We need the body of a small air cylinder, 8,000 a year. Distances run forward from the face on which the piston's rear buffer lands, heights from the rod's axis. The body's rear face bolts to a plate.

A piston enters from the front and runs in a 6 mm bore. Its lip seal, 6.2 mm across when free, has its edge at 1.65 mm retracted and 6.75 mm extended; the piston's front reaches 8.25 mm. Air acts behind the seal, and the front side must breathe.

A cover with an 8.02 mm rim is pressed in and rests at 11.45 mm. A retaining ring needs a groove 8.4 mm across, from 14.1 to 14.6 mm.

Two M2.5 cap screws, 3.5 mm either side of the axis and 6 mm above it, pass from the front into the plate. The air fitting has an M3 stud 3 mm long and needs a 5 mm flat.

Proof pressure: 12 bar. Room: 15 wide, 16 high, 18 mm long.

The long sides can stay as extruded, even under the fitting's face seal, so I saw the body from 6063-T6 profile, 13 x 14 mm, and machine only the ends and holes. Counterbores of 4.8 mm for the screw heads leave 0.6 mm at each side.

The bore is blind, which saves a rear joint. At 12 bar its 0.8 mm end wall carries 0.75 x 1.2 x 3.4²/0.8² = 16 MPa. A 6.8 mm undercut at the floor lets the hone run out.

The port sits on top, where the wall is 6 mm thick, with its centre 3 mm from the rear. A straight drilling from there would open in front of the seal's edge, so the 0.7 mm inlet slants back 22 degrees.

The vent, 11.3 mm from the rear, stays ahead of the piston. There the bore is widened toward 6.6 mm, so on assembly the lip passes the hole's edge untouched, and a 20 degree cone then closes it gently. The bore is hard anodised for wear, with the cover's seat masked.

The part in build123d (millimetres):

```python
"""Body. Origin: on the bore axis, in the rear face, 0.8 mm behind the bore's floor, from which the brief measures. The bore runs along +Y."""

import math
from build123d import *

BORE = 6
THREAD, PITCH = 3, 0.5  # ISO 261 M3, in the port
MOUTH_CHAMFER = 0.15
WIDTH, HEIGHT, LENGTH = 13, 14, 16
UNDERSIDE_R = 21
CORNER_R = 0.4
EDGE_BREAK = 0.1
AXIS_Z = 5  # bore axis over the crown of the underside
TOP = HEIGHT - AXIS_Z  # top face over the bore axis
MOUNT_D, MOUNT_PITCH, MOUNT_RISE = 2.9, 7, 6
COUNTERBORE_D, COUNTERBORE_DEPTH = 4.8, 2.9  # from the rod end
MOUNT_HOLES = [(side * MOUNT_PITCH / 2, MOUNT_RISE) for side in (-1, 1)]
PORT_Y = 3  # takes an M3 fitting with a face seal
PORT_MOUTH_D = THREAD + 0.2
PORT_THREAD_DEPTH, PORT_DRILL_DEPTH = 3.5, 4.3  # for the fitting's 3 mm stud
PORT_DRILL_D = THREAD - PITCH
INLET_D, INLET_Y, INLET_ANGLE, INLET_L = 0.7, 2.15, 22, 2.2  # slants from the port's floor back into the undercut, behind the piston
INLET_START = (0, INLET_Y, TOP - PORT_DRILL_DEPTH)
INLET_WAY = (0, -math.sin(math.radians(INLET_ANGLE)), -math.cos(math.radians(INLET_ANGLE)))
VENT_D, VENT_Y = 1, 11.3
SEAT_D = 8
RING_T = 0.4
RING_GROOVE_D, RING_GROOVE_W, RING_MARGIN = 8.4, 0.5, 0.6
RING_Y = LENGTH - RING_MARGIN - RING_T
RING_GROOVE_Y = LENGTH - RING_MARGIN - RING_GROOVE_W
END_WALL = 0.8
UNDERCUT_D, UNDERCUT_W = 6.8, 0.7  # the hone's run-out, which also leads the air round the piston
BORE_END_Y = 10.1
RELIEF_D, LEAD_IN_ANGLE = 6.6, 20
RELIEF_Y = BORE_END_Y + (RELIEF_D - BORE) / 2 / math.tan(math.radians(LEAD_IN_ANGLE))
RIM_L = 2.6
RING_ROOM = 0.15  # between the seated cover and the retaining ring, so that the cover leaves the whole groove open
SEAT_Y = RING_Y - RING_ROOM - RIM_L


def body_profile():
    """The extruded section, about the bore axis."""
    with BuildSketch() as profile:
        with Locations((0, HEIGHT / 2 - AXIS_Z)):
            Rectangle(WIDTH, HEIGHT)
        with Locations((0, UNDERSIDE_R - AXIS_Z)):
            Circle(UNDERSIDE_R, mode=Mode.INTERSECT)
        fillet([v for v in profile.vertices() if abs(v.X) > WIDTH / 4], CORNER_R)
    return profile.sketch


def bore_outline():
    """Radius and place of each corner of the stepped bore, from its mouth to its floor."""
    return [
        (SEAT_D / 2 + MOUTH_CHAMFER, LENGTH),
        (SEAT_D / 2, LENGTH - MOUTH_CHAMFER),
        (SEAT_D / 2, SEAT_Y),
        (RELIEF_D / 2 + MOUTH_CHAMFER, SEAT_Y),
        (RELIEF_D / 2, SEAT_Y - MOUTH_CHAMFER),
        (RELIEF_D / 2, RELIEF_Y),
        (BORE / 2, BORE_END_Y),
        (BORE / 2, END_WALL),
    ]


with BuildPart() as body:
    with BuildSketch(Plane.XZ):
        add(body_profile())
    extrude(amount=-LENGTH)
    with Locations(*[Plane((x, LENGTH, z), z_dir=(0, 1, 0)) for x, z in MOUNT_HOLES]):
        CounterBoreHole(MOUNT_D / 2, COUNTERBORE_D / 2, COUNTERBORE_DEPTH)
    ends = body.faces().sort_by(Axis.Y)
    fillet(ends[0].edges() + ends[-1].edges(), EDGE_BREAK)

    with BuildSketch(Plane.XY):  # cylinder bore, undercut, cover seat and ring groove
        Polygon((0, END_WALL), *reversed(bore_outline()), (0, LENGTH), align=None)
        with Locations((0, END_WALL)):
            Rectangle(UNDERCUT_D / 2, UNDERCUT_W, align=Align.MIN)
        with Locations((0, RING_GROOVE_Y)):
            Rectangle(RING_GROOVE_D / 2, RING_GROOVE_W, align=Align.MIN)
    revolve(axis=Axis.Y, mode=Mode.SUBTRACT)

    with Locations((0, PORT_Y, TOP)):  # air port
        CounterSinkHole(THREAD / 2, PORT_MOUTH_D / 2, PORT_THREAD_DEPTH, counter_sink_angle=90)
        Hole(PORT_DRILL_D / 2, PORT_DRILL_DEPTH)
    with BuildSketch(Plane(INLET_START, z_dir=INLET_WAY)):
        Circle(INLET_D / 2)
    extrude(amount=INLET_L, both=True, mode=Mode.SUBTRACT)
    with Locations((0, VENT_Y, TOP)):
        Hole(VENT_D / 2, TOP)

result = body.part
```
